A butterfly valve's disc is carried and turned by this shaft, which goes in from above and must not be blown out by 10 bar. Heights from the disc's centre: the disc has a 14 mm bore from 25 to -5 and a 10 mm square hole from there to -25; bushes guide the shaft at 10 mm from -52 to -37 and at 14 mm from 37 to 57 and from 110.5 to 130.5, the last also sealing on two 11 x 1.5 O-rings; a DIN 6799 size 12 clip rests on a floor at 131 under a fixed washer; and an 11 mm square socket, 14 deep, begins at 139.5. The disc pushes sideways with 2,290 N, the socket can apply 32 Nm, the air is damp, and the yearly need is 3,000.

Below its top square the stem only steps down, so it passes bushes and disc from above. It is turned from 420 stainless bar bought already tempered, which avoids distortion from later hardening.

The lower square works hardest: 32 Nm shears it at 31,800 ÷ (0.208 x 9.94³) = 156 MPa, as hard on the steel as 270 MPa of tension. The foot bush's 1,200 N, 18 mm from the pivot's root, bends the pivot at about 220 MPa. The lower square has its corners turned to 13.2 mm, so it clears the disc's 14 mm bore.

The O-ring grooves are 1.2 mm deep and squeeze 1.5 mm cords by 20 percent. The clip's groove sits at 131.05, just above its floor, and the washer over it stops the stem rising. The top square ends at 152.5, 1 mm short of the socket's bottom. A 2 mm groove across its end lies parallel to the disc and shows its position with the actuator off.

CAD program (build123d, mm):

```python
"""Stem."""

from build123d import *

DOWN = (Align.CENTER, Align.CENTER, Align.MAX)
SEAL_GROOVE, SEAL_DEPTH = 2, 1.2  # for cords of 1.5
FLANGE_TOP = 136.5
POCKET_FLOOR = 131
STEM_D, PIVOT_D, STEM_PLAY = 14, 10, 0.05
DISC_SQUARE = 10
DISC_CORNERS = 13.2
SQUARE, SQUARE_L, SQUARE_PLAY, SQUARE_LEAD = 11, 15, 0.06, 1  # ISO 5211 drive
MARK_W, MARK_DEPTH = 2, 1  # EN 593: a groove in the stem's end lies parallel to the disc
STEM_END, PIVOT_TOP, STEM_SHOULDER, STEM_TOP = -50, -24.5, -3, FLANGE_TOP + 16
STEM_SEALS = (115, 123)
E_GROOVE_D = 12
E_GROOVE_W = 1.35
E_GROOVE_AT = POCKET_FLOOR + 0.05


def turned(*points):
    """A profile of (radius, z) revolved about Z."""
    with BuildPart() as part:
        with BuildSketch(Plane.XZ):
            Polygon(*points, align=None)
        revolve(axis=Axis.Z)
    return part.part


def tube(bore, outside, length, at=0):
    return turned((bore / 2, at), (outside / 2, at), (outside / 2, at + length), (bore / 2, at + length))


r, pivot, corner = (STEM_D - STEM_PLAY) / 2, (PIVOT_D - STEM_PLAY) / 2, DISC_CORNERS / 2
with BuildPart() as stem:
    add(turned((0, STEM_END), (pivot - 0.8, STEM_END), (pivot, STEM_END + 2), (pivot, PIVOT_TOP),
               (corner, PIVOT_TOP + 3), (corner, STEM_SHOULDER), (r, STEM_SHOULDER + 1),
               (r, STEM_TOP - 2), (r - 0.8, STEM_TOP), (0, STEM_TOP)))
    for z in STEM_SEALS:
        add(tube(STEM_D - 2 * SEAL_DEPTH, STEM_D, SEAL_GROOVE, z), mode=Mode.SUBTRACT)
    add(tube(E_GROOVE_D, STEM_D, E_GROOVE_W, E_GROOVE_AT), mode=Mode.SUBTRACT)
    for size, start, end in ((SQUARE, STEM_TOP - SQUARE_L, STEM_TOP), (DISC_SQUARE, STEM_SHOULDER, STEM_END)):
        with BuildSketch(Plane.XY.offset(start)):
            Circle(STEM_D)
            Rectangle(size - SQUARE_PLAY, size - SQUARE_PLAY, mode=Mode.SUBTRACT)
        extrude(amount=end - start, mode=Mode.SUBTRACT)
    for side in (Plane.XZ, Plane.YZ):  # lead-in on the flats
        with BuildSketch(side), Locations((0, STEM_TOP)), GridLocations(SQUARE - SQUARE_PLAY, 0, 2, 1):
            RegularPolygon(SQUARE_LEAD, 4)
        extrude(amount=STEM_D, both=True, mode=Mode.SUBTRACT)
    with Locations((0, 0, STEM_TOP)):
        Box(MARK_W, STEM_D, MARK_DEPTH, align=DOWN, mode=Mode.SUBTRACT)

result = stem.part
```
